The part holds the idle end of a robot cleaner's roller, and comes out with it for cleaning. It must not turn.

Datum: roller axis, and the plane where your inner face lies, 0.3 from the turning hub.

- A 3 mm steel pin on the roller reaches 4.7 past that plane. It turns at 1,100 rpm in a sintered bush, 3 x 6 x 4, which you carry.
- The robot's body has a slot, open downward: side walls 7.1 from the axis beside the stop and 7.3 at the mouth, a stop 7.1 above the axis, and an end wall 7.0 behind the datum plane. The stop is a rib, up to 1.8 thick, along the slot's middle; beside it the slot is clear to 17 above the axis.
- A removable guard closes the slot, with its top face 9.0 below the axis.

Up to 3.5 N comes across the pin when the roller jams. Hair and grit are everywhere. It should slide in by hand without aiming. Quantity: 60,000 a year.

The slot, its stop, the guard and the roller's hub already hold a block on all sides, so the cap needs no fastening of its own. A flat-sided block can't turn in the slot either.

I make it 13.8 wide, from 9.0 above the axis to 9.0 below, and 6.4 long. A groove 3 wide and 2.1 deep runs along the middle of its top, for the stop, and another along its bottom. That leaves 0.2 at each side at the top, 0.4 at the foot, and 0.2 at the stop. It rests on the guard. Corners of 2 mm help it into the slot.

Top and bottom are alike because the cap turns freely on the pin, and can come to the slot either way up. A block that ended 6.9 above the axis would be 15.9 high in a space of 16.1, and would go in upside down as well. The guard would then close with the roller's end about 2 too low, and the bristles would press that much harder on the floor. With the two grooves, either way up is right. The groove has at least 0.6 at each side of the stop, more than the block's play in the slot, so it needs no aiming.

It is moulded in ABS. The load is only a few newtons, so the block is hollowed from the inner face to 1.3 walls, which follow the grooves, and a 1.4 end, round a 9 mm boss. That keeps the sections even and the bush's seat round.

The bush is pressed into a 5.92 seat, with a slight lead-in at its mouth. Behind it a 4 mm hole goes on to 5.2, so the pin has 0.5 to spare. The hole is blind, which keeps grit out at that end and the pin in. Hair and grit can still reach the bush through the 0.3 gap at the hub, so pin and bush need a wipe whenever the roller is out.

The model, in FreeCAD:

```python
"""Roller cap. z runs from the roller outward, -y is down."""

import math
import FreeCAD as App
import Part
from FreeCAD import Vector

WALL = 2.0
RIB_DRAFT = 0.6
UNDER_Z = 6  # underside of the robot's body, above the floor
FLOOR_Z = UNDER_Z + WALL
BUSH_L = 4
ROLLER_D = 34
ROLLER_Z = ROLLER_D / 2
CAP_X, CAP_HALF = (-91.2, -84.8), 7


def lean(height, draft=RIB_DRAFT):
    """How far a drafted wall moves over that height."""
    return height * math.tan(math.radians(draft))


length, half, reach = CAP_X[1] - CAP_X[0], CAP_HALF - 0.1, ROLLER_Z - FLOOR_Z


def outline(inset, z):
    """The cap's outline with round corners and both grooves, moved inward all round."""
    r = 2 - inset
    x, y = half - inset, reach - inset
    cx, cy = half - 2, reach - 2  # centre of the corner
    gx, gy = 1.5 + inset, half - inset  # side and bottom of the groove
    m = r * math.sqrt(0.5)
    edges = []
    # alike above and below, so that it fits either way up
    for side in (1, -1):  # the upper groove clears the slot's stop
        p = [Vector(side * px, side * py, z) for px, py in [
            (x, -cy), (x, cy), (cx + m, cy + m), (cx, y),
            (gx, y), (gx, gy), (-gx, gy), (-gx, y),
            (-cx, y), (-cx - m, cy + m), (-x, cy)]]
        edges.append(Part.makeLine(p[0], p[1]))
        edges.append(Part.Arc(p[1], p[2], p[3]).toShape())
        edges += [Part.makeLine(a, b) for a, b in zip(p[3:8], p[4:9])]
        edges.append(Part.Arc(p[8], p[9], p[10]).toShape())
    return Part.Wire(edges)


def prism(inset, height):
    """A drafted prism that has its size at z = 0 and narrows upward."""
    return Part.makeLoft([outline(inset, 0), outline(inset + lean(height), height)], True, True)


cap = prism(0, length)

depth = length - 1.4
boss = Part.makeCone(9 / 2, 9 / 2 + lean(depth), depth)
pocket = prism(1.3, depth).cut(boss)

# sintered bush 3 x 6 x 4: a long lead-in, then 2.9 without draft
bush_r = 5.92 / 2
bore = Part.Face(Part.makePolygon([
    Vector(0, 0, 0),
    Vector(bush_r + 0.2, 0, 0),
    Vector(bush_r, 0, BUSH_L - 2.9),
    Vector(bush_r, 0, BUSH_L),
    Vector(2, 0, BUSH_L),
    Vector(2, 0, length - 1.2),
    Vector(0, 0, length - 1.2),
    Vector(0, 0, 0),
])).revolve(Vector(0, 0, 0), Vector(0, 0, 1), 360)

result = cap.cut(pocket).cut(bore)
Part.show(result)
```
